When our window is fully open, something in each stay's track has to end the slider's travel. Two a window, 120,000 a year.

The track is a steel channel, 16.18 mm wide and 3.18 mm high inside, with a slot 11.8 mm wide between its flanges. Its inside corners have a 1 mm radius, which leaves 14.18 mm of flat floor. The stop is slid in from one end. It is held by an ST3.5 tapping screw, head 6.6 mm, through a 3.8 mm hole in the track's floor. The slider's leading end must halt 8.7 mm from that hole's centre.

That end is the rim of a nylon pad, 2.2 mm high from the floor. Behind the rim is the brass slider, 14 mm wide with 1 mm corners, whose underside is 1.28 mm above the floor. Someone shoving the open window brings 150 N onto the stop. The track gets wet.

A flat plate is enough, because the channel keeps it in line and one screw holds it. It is blanked from 1.9 mm 304 in one stroke and tumbled.

Thickness matters most. At 1.9 mm the plate overlaps the brass slider by 0.62 mm in height, so the force goes straight through the nylon rim instead of bending it. Over 12 mm of straight edge the rim sees 150 / (12 x 0.62) = 20 MPa, which nylon bears.

The plate is 14 mm wide, as wide as the slider. It is 17.4 mm long with a 3.8 mm hole in the middle, so either end stands 8.7 mm from the screw and it can't be fitted the wrong way round. The screw bears on the hole at 150 / (3.5 x 1.9) = 23 MPa.

The model, in CadQuery:

```python
"""Stop."""

from math import asin, cos, radians, sin, sqrt
import cadquery as cq

CLEAR = 3.8
STOP_SCREW = 118
ARM_T = 1.9
STRUT = 195
KNEE = 135
BRACE = 95
STRUT_OUT = 2.4  # the strut leans, so that a push on the sash starts it outward
SWING = 40.3  # of the strut; it opens the sash 65 degrees
SHOE_END = 9.5
SLIDER_W = 14


def slider_at(angle):
    """Place of the brace's pivot on the track when the strut leans out by this angle."""
    return KNEE * cos(angle) + sqrt(BRACE**2 - (KNEE * sin(angle)) ** 2)


LEAN = asin(STRUT_OUT / STRUT)
STROKE = slider_at(LEAN) - slider_at(LEAN + radians(SWING))
SLIDER_PIN = cq.Vector(slider_at(LEAN), 0)

stop = (
    cq.Workplane("XY")
    .box(
        2 * (SLIDER_PIN.x - STROKE - SHOE_END - STOP_SCREW),
        SLIDER_W,
        ARM_T,
        centered=(True, True, False),
    )
    .edges("|Z")
    .fillet(1)
    .faces(">Z")
    .workplane(origin=(0, 0, 0))
    .hole(CLEAR)
)

result = stop
```
